- Carries the weight of a floating brush head on a cleaning robot, and so sets how deep the brush sinks.
- Datum: front face of the cross beam, at its mid-height and mid-length.
- The beam is 40 mm high, with slots for M5 nuts 10 mm above and below the datum.
- The head swings on pins 69 mm ahead, at datum height. A nose on it, 100 mm wide with a 4 mm radius, presses rearward on a face that must stand 45 mm ahead of the beam.
- The contact moves with the setting: 28 mm below the datum with up to 420 N, 45 mm below with up to 260 N.
- The beam is already on the robot, so screws are driven from the front.
- Wet, outdoors. 300 a year.

The contact wanders from 28 to 45 mm below the datum, so the front wall runs from 15 to 60 mm below. The nose stays at least 12 mm from either edge.

I mill it from 6061 flat bar as a 94 mm wide ring with 7 mm walls. If all 420 N met the middle of the front wall, its 80 mm span would see 420 x 80 / 4 = 8.4 N m, or 23 MPa.

The wall stops at 15 mm below for the key's sake. The lower screws sit at 10 mm below, and their 8.5 mm heads reach to 14.3, so both rows are driven straight from the front. The side walls step back there, then slope up to the top of the beam.

At the low contact, 260 N acts 25 mm below the beam's edge. That 6.5 N m puts about 100 N on each upper screw. The pocket has 6.5 mm corners and is cut from both ends, which halves the cutter's reach.

The part in build123d (millimetres):

```python
"""Stop box. The head's nose bears on its front wall. x runs forward from the beam, y up."""

from math import acos, sin, tan
from build123d import *

SIDES = (1, -1)  # both ways along z
CLEAR = {3: 3.4, 4: 4.5, 5: 5.5, 6: 6.6, 10: 10.5}  # clearance holes, ISO 273
BEAM_H = 40
SLOTS = (BEAM_H / 4, -BEAM_H / 4)
BOX_W, BOX_OUT, BOX_WALL, BOX_LOW, BOX_STEP, BOX_KNEE, BOX_HOLES, BOX_CORNER = 94, 45, 7, -60, -15, 23, 54, 6.5


def outline(corners):
    """A face through corners (x, y), or (x, y, radius) where one is rounded."""
    marks = []
    for k, corner in enumerate(corners):
        before, here, after = (Vector(*c[:2]) for c in (corners[k - 1], corner, corners[(k + 1) % len(corners)]))
        if len(corner) == 2:
            marks.append([here])
            continue
        a, b = (before - here).normalized(), (after - here).normalized()
        half = acos(a.dot(b)) / 2
        marks.append([here + a * (corner[2] / tan(half)), here + (a + b).normalized() * (corner[2] / sin(half) - corner[2]), here + b * (corner[2] / tan(half))])
    edges = []
    for mark, following in zip(marks, marks[1:] + marks[:1]):
        if len(mark) == 3:
            edges.append(Edge.make_three_point_arc(*mark))
        if (mark[-1] - following[0]).length > 1e-6:
            edges.append(Edge.make_line(mark[-1], following[0]))
    face = Face(Wire(edges))
    return face if face.normal_at().Z > 0 else outline(corners[::-1])


def frame(origin, z=(0, 0, 1), x=None):
    """A place whose z axis points along z."""
    return Location(Plane(origin, x_dir=x or ((0, 0, -1) if abs(z[0]) > 0.9 else (1, 0, 0)), z_dir=z))


BOX_SIDE = [(0, BEAM_H / 2), (0, BOX_LOW, 12), (BOX_OUT, BOX_LOW), (BOX_OUT, BOX_STEP), (BOX_KNEE, BOX_STEP, 9), (BOX_WALL, BEAM_H / 2)]


def box_pocket():
    with BuildSketch(Plane.ZX) as pocket:
        with Locations((0, BOX_OUT / 2)):
            RectangleRounded(BOX_W - 2 * BOX_WALL, BOX_OUT - 2 * BOX_WALL, BOX_CORNER)
    return pocket.sketch


with BuildPart() as part:
    extrude(outline(BOX_SIDE), BOX_W / 2, both=True)
    extrude(box_pocket(), -BOX_LOW, both=True, mode=Mode.SUBTRACT)
    with Locations(*[frame((0, h, s * BOX_HOLES / 2), (1, 0, 0)) for s in SIDES for h in SLOTS]):
        Hole(CLEAR[5] / 2, BOX_WALL + 1)

result = part.part
```
